Three rails carry an oven's mesh belt through its tunnel; 1200 a year. Belt and boards weigh 30 N together. If the mesh snags, it may drag one rail with 74 N.

Origin for each rail: x from its anchor hole, in the belt's direction; z from the top of the grids it lies on; mm.

- Anchor: a 6.6 hole in level sheet, top at z -33.6.
- Guide plate: a 6.6 slot round the hole's axis at z 3, open toward the tunnel.
- Sills: top at z -0.8; their end lips, at x 12 and 968, have 6.6 notches.
- Grids: x 25 to 955.
- Belt underside: z 6.
- Belt wheels, in line with the rails, start at x 1149.

The mesh should be carried past the exit sill and leave without catching. For cleaning, the rails lift out by hand under the slackened belt. The tunnel reaches 300 °C, in flux vapour.

The space between grid and belt is 6 mm, so each rail is a 6 mm rod of bare 304, bent at both ends.

At the entry it turns down into a leg that drops through the anchor hole. The bend's radius is 12, so the rod lies level where it crosses the sill. Lifting it 14 mm frees the leg from the anchor, and 50 mm from the guide plate's slot too, without tools. A snagged belt bends the leg with 74 N x 36.6 mm; over a section modulus of 21.2 mm³ that is 128 MPa, below the 210 or so at which 304 yields cold, and the leg stands outside the hot tunnel.

Only this end is held. Hot, the rod grows about 5 mm (1040 x 17e-6 x 280), and it does so freely toward the exit.

It runs straight to x 1040, 85 past the grids.  It then curves down on a 60 radius through 32 degrees, so the mesh leaves over a curve and not a sawn end. A straight tip of 24 follows, and 55 mm remain to the wheels.

The part in OpenSCAD (millimetres):

```openscad
// Support rod. Lies in the sills' notches with its leg in the anchor's hole, and lifts out with the slackened belt.
// x runs from the anchor's hole; z from the axis of the straight run, 3 above the top of the grids.

$fn = 96;

TUNNEL_X = -40;
CASING_L = 944;
ROD_D = 6;
ROD_END_X = 510;
ROD_NOSE_R = 60;
ROD_NOSE_ANGLE = 32;
ROD_NOSE = 24;
ROD_LEG = 50;
ROD_BEND = 12;
ANCHOR_REACH = 18;
ROD_X = TUNNEL_X - CASING_L / 2 - ANCHOR_REACH;

BEND_STEPS = 24;
NOSE_STEPS = 16;

// Directions in the XZ plane, along and across a rod that rises at angle a
function along(a) = [cos(a), 0, sin(a)];
function across(a) = [-sin(a), 0, cos(a)];

// Sweeps a disc of diameter d through stations of [centre, angle]
module sweep_rod(stations, d) {
    n = $fn;
    last = len(stations) - 1;
    points = [
        for (s = stations, i = [0 : n - 1])
            let (t = 360 * i / n)
            s[0] + d / 2 * (cos(t) * across(s[1]) + sin(t) * [0, 1, 0])
    ];
    sides = [
        for (k = [0 : last - 1], i = [0 : n - 1])
            let (j = (i + 1) % n)
            [k * n + i, k * n + j, (k + 1) * n + j, (k + 1) * n + i]
    ];
    start = [for (i = [n - 1 : -1 : 0]) i];
    end = [for (i = [0 : n - 1]) last * n + i];
    polyhedron(points, concat([start], sides, [end]), convexity = 4);
}

crest = [ROD_END_X - ROD_X, 0, 0];
nose = crest - [0, 0, ROD_NOSE_R] + ROD_NOSE_R * across(-ROD_NOSE_ANGLE);
tip = nose + ROD_NOSE * along(-ROD_NOSE_ANGLE);

bend_arc = [
    for (i = [0 : BEND_STEPS])
        let (a = 90 * (1 - i / BEND_STEPS))
        [[ROD_BEND, 0, -ROD_BEND] + ROD_BEND * across(a), a]
];
nose_arc = [
    for (i = [0 : NOSE_STEPS])
        let (a = -ROD_NOSE_ANGLE * i / NOSE_STEPS)
        [crest - [0, 0, ROD_NOSE_R] + ROD_NOSE_R * across(a), a]
];

sweep_rod(
    concat(
        [[[0, 0, -ROD_LEG], 90]],
        bend_arc,
        nose_arc,
        [[tip, -ROD_NOSE_ANGLE]]
    ),
    ROD_D
);
```
